A finger strap, 38 mm wide and 2 mm thick, needs an eye at the edge of a therapy ball of 70 mm radius. The eye lies in the plane where the ball's two shells meet and is fixed inside, on a flat metal plate with two M4 threads, 45 mm apart and 52 mm from the ball's centre, measured along the eye's middle line. On the way out it passes notches in the shells' rims, cut to suit it, in which the upper rim can bear on it. The strap may pull upward, square to the plate, with 100 N at the eye's outermost point. At least 4 mm must stay free between ball and eye for threading. Hands touch it daily, and a bent one is replaced by a technician. Make 1,600 a year.

I bend the eye from 4 mm drawn stainless 304 wire and press its two ends flat, which saves welded lugs. Each flat is 10 mm long, 7.8 mm wide and 1.6 mm thick, the same cross-section as the round wire, and is pierced 4.3 mm for its M4 screw. The ends are pressed to one side, so that flat and round wire both lie level with the plate's top.

The legs stand 45 mm apart and leave 41 mm between them for the 38 mm strap. The outer arc has a radius of 77 mm about the ball's centre, so 5 mm stays free above the ball.

An upward pull bends each flat at the edge of its screw's head with 50 N × 21.5 mm = 1,075 N mm, or 320 MPa, which wire of at least 500 MPa yield bears. If it bends further, the upper rim backs it. The corners have a 7 mm radius, and the wire is polished.

CAD program (FreeCAD, mm):

```python
"""Front loop.

The origin lies 1.2 mm above the ball's centre, level with the wire's axis. Y points outward along the eye's middle line, Z up; the plate's top is at Z = -2.
"""

import math
import FreeCAD as App
import Part
from FreeCAD import Vector

WIRE_D = 4
RAIL_CORNER = 7
LOOP_R, LOOP_HALF = 77, 22.5
LOOP_CORNER = RAIL_CORNER  # the ball's side rails are bent from the same drawn wire, round the same pin
LOOP_FOOT, LOOP_BOLT_AT, LOOP_HOLE = 47, 52, 4.3  # the legs' ends and their holes, from the centre
FLAT_L, FLAT_T, FLAT_W, FLAT_RUN = 10, 0.4 * WIRE_D, 1.96 * WIRE_D, 1.2 * WIRE_D
LOOP_Z = (WIRE_D - FLAT_T) / 2  # from the middle of the flats up to the wire's axis, which lies in Z = 0
SIDES = (-1, 1)


def cos(degrees):
    return math.cos(math.radians(degrees))


def bail(radius, half, corner):
    """Where a bail's leg ends and its corner begins, and the half angle of its arc."""
    angle = math.degrees(math.asin((half - corner) / (radius - corner)))
    return (radius - corner) * cos(angle), angle


def bail_line(radius, half, corner, foot):
    knee, angle = bail(radius, half, corner)
    up = Vector(0, 0, 1)
    return Part.Wire([
        Part.makeLine(Vector(half, foot, 0), Vector(half, knee, 0)),
        Part.makeCircle(corner, Vector(half - corner, knee, 0), up, 0, 90 - angle),
        Part.makeCircle(radius, Vector(0, 0, 0), up, 90 - angle, 90 + angle),
        Part.makeCircle(corner, Vector(corner - half, knee, 0), up, 90 + angle, 180),
        Part.makeLine(Vector(-half, knee, 0), Vector(-half, foot, 0)),
    ])


def wire_section(x, y):
    """The wire's outline, square to Y."""
    section = Part.Wire([Part.makeCircle(WIRE_D / 2)])
    section.Placement = App.Placement(Vector(x, y, 0), App.Rotation(Vector(1, 0, 0), 90))
    return section


flat_end = LOOP_FOOT + FLAT_L
round_from = flat_end + FLAT_RUN

path = bail_line(LOOP_R, LOOP_HALF, LOOP_CORNER, round_from)
part = path.makePipeShell([wire_section(LOOP_HALF, round_from)], True, False)

legs = []
holes = []
for side in SIDES:
    x = side * LOOP_HALF
    left, right = x - FLAT_W / 2, x + FLAT_W / 2
    bottom, top = -LOOP_Z - FLAT_T / 2, -LOOP_Z + FLAT_T / 2
    flat = Part.makePolygon([
        Vector(left, flat_end, bottom),
        Vector(right, flat_end, bottom),
        Vector(right, flat_end, top),
        Vector(left, flat_end, top),
        Vector(left, flat_end, bottom),
    ])
    legs.append(Part.makeLoft([flat, wire_section(x, round_from)], True, True))
    legs.append(Part.makeBox(FLAT_W, FLAT_L, FLAT_T, Vector(left, LOOP_FOOT, bottom)))
    holes.append(Part.makeCylinder(LOOP_HOLE / 2, 2 * WIRE_D, Vector(x, LOOP_BOLT_AT, -WIRE_D)))

part = part.multiFuse(legs).removeSplitter()
result = part.cut(holes)
Part.show(result)
```
